A robotic mower feels obstacles with its bumper. It should cover at least 330 mm of width from 110 to 145 mm above the ground, and the middle 200 mm down to 75.

Two sliding rods carry it, 110 mm either side of the centre plane and 134 mm up. Each has a 16 mm head, from 11.5 to 24 mm behind the bumper's foremost point, with an upright 5 × 24 mm pin through it at 16.5 mm. Either rod may go back 15 mm while the other stays out.

A square rubber bellows with a 22 mm bore seals each rod. Its front lip starts 32 mm behind the foremost point, is 6 mm long and must stay put while the bellows folds.

At each end a horn of the chassis stands 117 to 142 mm up and starts 60 mm behind the foremost point. Its outer face is 171 mm from the centre plane, and 175 mm from 78 mm back. The bumper should overlap it on the outside, to cover the gap there, and at full travel touch neither the horn nor the chassis's face, 90 mm behind the foremost point.

Expect 150 N at either rod, knocks from walls and trunks, frost and sun. The chassis does not grow with heat as much as an unfilled plastic does. Volume: 3,000 a year.

Knocks call for a plastic that gives and springs back, so this is a PP moulding with 3 mm walls and upright ribs. The grade must be an impact copolymer with UV stabiliser: homopolymer PP turns brittle near 0 °C, and unprotected PP cracks in the sun.

The bar is 370 mm wide and bowed by 18 mm, with a lip down to 67 mm above the ground. A tongue at each end overlaps the chassis's horn by 9 mm at rest and, with that end pushed in, still clears the chassis by 1 mm.

Behind it are two sockets for the rod heads. The left pin sits in a round hole, the right one in a slot with 2 mm of play each way. With one end pushed in, the pins' spacing changes by √(220² + 15²) − 220 = 0.5 mm, and heat and shrinkage add to that; two round holes would jam the rods. At 150 N the pin presses on 5 × 3.5 mm above and below the head, about 4 MPa.

Each socket ends in a 23 mm square spigot that stretches the bellows' lip. Ribs ahead of the lip stop it from creeping up the socket when the bellows folds.

The model, in CadQuery:

```python
"""Bumper. x runs to the rear, with the foremost point at x = -448; y runs to the right from the centre plane, and z up from the ground."""

import cadquery as cq

WALL = 3
RIB_DRAFT = 0.6
HORN_Z = (117, 142)
GUIDE_Y = 110
GUIDE_Z = 134
SPIGOT = 23
SPIGOT_R = 7
BUMPER_FACE, BUMPER_BOW, BUMPER_RIM, RIM_BOW, LIP_FACE = -448, 950, -426, 680, -434
BUMPER_Y, BUMPER_Z, LIP = 185, (104, 154), [(141, 112), (112, 67, 12)]
TONGUE_END = -379
TONGUE_INSET = 1.5
BOOT_FRONT = -416
BOOT_STOP_SPAN = 28
BOOT_STOP_T = 2.2
BOOT_STOP_PITCH = 7
BUMPER_PIN = (5, 24)
PIN_X = -431.5
PIN_FLOAT = 2
ROD_SOCKET = (20.8, 16.8)


def outline(points):
    """A closed sketch through (u, v, corner radius)."""
    sketch = cq.Sketch().polygon([p[:2] for p in [*points, points[0]]])
    for u, v, radius in points:
        if radius:
            corner = cq.selectors.NearestToPointSelector((u, v, 0))
            sketch = sketch.reset().vertices(corner).fillet(radius)
    return sketch.reset()


def across(half):
    """A whole outline from its half at u > 0."""
    return [*half, *[(-p[0], *p[1:]) for p in half[::-1]]]


def oblong(u0, u1, v0, v1, radius=0):
    return [(u0, v0, radius), (u1, v0, radius), (u1, v1, radius), (u0, v1, radius)]


def centred(width, height, u, v, radius=0):
    return oblong(u - width / 2, u + width / 2, v - height / 2, v + height / 2, radius)


def inset(points, depth):
    """The outline (convex, counter-clockwise) moved inward by depth."""
    corners, out = [cq.Vector(p[0], p[1], 0) for p in points], []
    for k, p in enumerate(corners):
        before = (p - corners[k - 1]).normalized()
        after = (corners[(k + 1) % len(corners)] - p).normalized()
        moved = p + cq.Vector(0, 0, 1).cross(before + after) * (depth / (1 + before.dot(after)))
        out.append((moved.x, moved.y, points[k][2] - depth))
    return out


def slab(points, start, end, angle=RIB_DRAFT):
    """The outline at x = start, extruded to end and narrowing by its draft."""
    return (
        cq.Workplane("YZ", origin=(start, 0, 0))
        .placeSketch(outline(points))
        .extrude(end - start, taper=angle)
    )


def bowed(x, radius):
    """An upright cylinder whose front lies at x."""
    return cq.Workplane("XY", origin=(x + radius, 0, 40)).circle(radius).extrude(140)


def bumper_block(section, face, depth, edge):
    return (
        slab(inset(section, depth), BUMPER_RIM + 32, face - 3, 1)
        .intersect(bowed(face + depth, BUMPER_BOW - depth))
        .faces("<X")
        .edges()
        .fillet(edge - depth)
    )


def pin_core(width, z0, z1):
    """The hole and the slot for the rods' pins, from z0 to z1."""
    hole = cq.Workplane("XY", origin=(PIN_X, -GUIDE_Y, z0)).circle(width / 2).extrude(z1 - z0)
    slot = (
        cq.Workplane("XY", origin=(PIN_X, GUIDE_Y, z0))
        .slot2D(2 * PIN_FLOAT + width, width, 90)
        .extrude(z1 - z0)
    )
    return hole.union(slot)


bar = across([(BUMPER_Y, BUMPER_Z[0], 10), (BUMPER_Y, BUMPER_Z[1], 9)])
lip = across([LIP[1], (LIP[0][0], LIP[0][1] + 14, 9)])

room = bumper_block(bar, BUMPER_FACE, WALL, 7).union(bumper_block(lip, LIP_FACE, WALL, 6))
for y in (-150, -70, -24, 24, 70, 150):
    rib = oblong(y - 1.2, y + 1.2, BUMPER_Z[0] - 45 * (abs(y) < 100), BUMPER_Z[1])
    room = room.cut(slab(rib, BUMPER_FACE, BUMPER_RIM + 32))

# spigot, boot stops and rod socket
bosses = slab(centred(SPIGOT + 0.7, SPIGOT + 0.7, GUIDE_Y, GUIDE_Z, SPIGOT_R), BUMPER_FACE + 4, BOOT_FRONT + 6)
for middle in (GUIDE_Z - BOOT_STOP_PITCH / 2, GUIDE_Z + BOOT_STOP_PITCH / 2):
    bosses = bosses.union(
        slab(centred(BOOT_STOP_SPAN, BOOT_STOP_T, GUIDE_Y, middle), BUMPER_FACE + 4, BOOT_FRONT)
    )
bosses = bosses.cut(
    slab(centred(*ROD_SOCKET, GUIDE_Y, GUIDE_Z, SPIGOT_R), BOOT_FRONT + 6, BUMPER_FACE + 4)
).intersect(bowed(BUMPER_FACE + WALL / 2, BUMPER_BOW))

# tongue and its root
flank = BUMPER_Y - TONGUE_INSET
bosses = (
    bosses.union(slab(oblong(flank - WALL, flank, *HORN_Z), BUMPER_RIM + 14, TONGUE_END))
    .union(
        slab(
            oblong(flank - WALL - 0.2, flank - 1, HORN_Z[0] - 0.2, HORN_Z[1] + 0.2),
            BUMPER_RIM - 1.5,
            BUMPER_RIM + 14,
        )
    )
    .mirror("XZ", union=True)
)

# the pins' holes, and the windows under them
size, length = BUMPER_PIN
bumper = (
    bumper_block(bar, BUMPER_FACE, 0, 7)
    .union(bumper_block(lip, LIP_FACE, 0, 6))
    .cut(room)
    .cut(bowed(BUMPER_RIM, RIM_BOW))
    .union(bosses)
    .cut(pin_core(size + 0.2, GUIDE_Z - length, GUIDE_Z + length / 2 + 1))
    .cut(pin_core(size + 1, BUMPER_Z[0] - 1, GUIDE_Z - length))
)

result = bumper
```
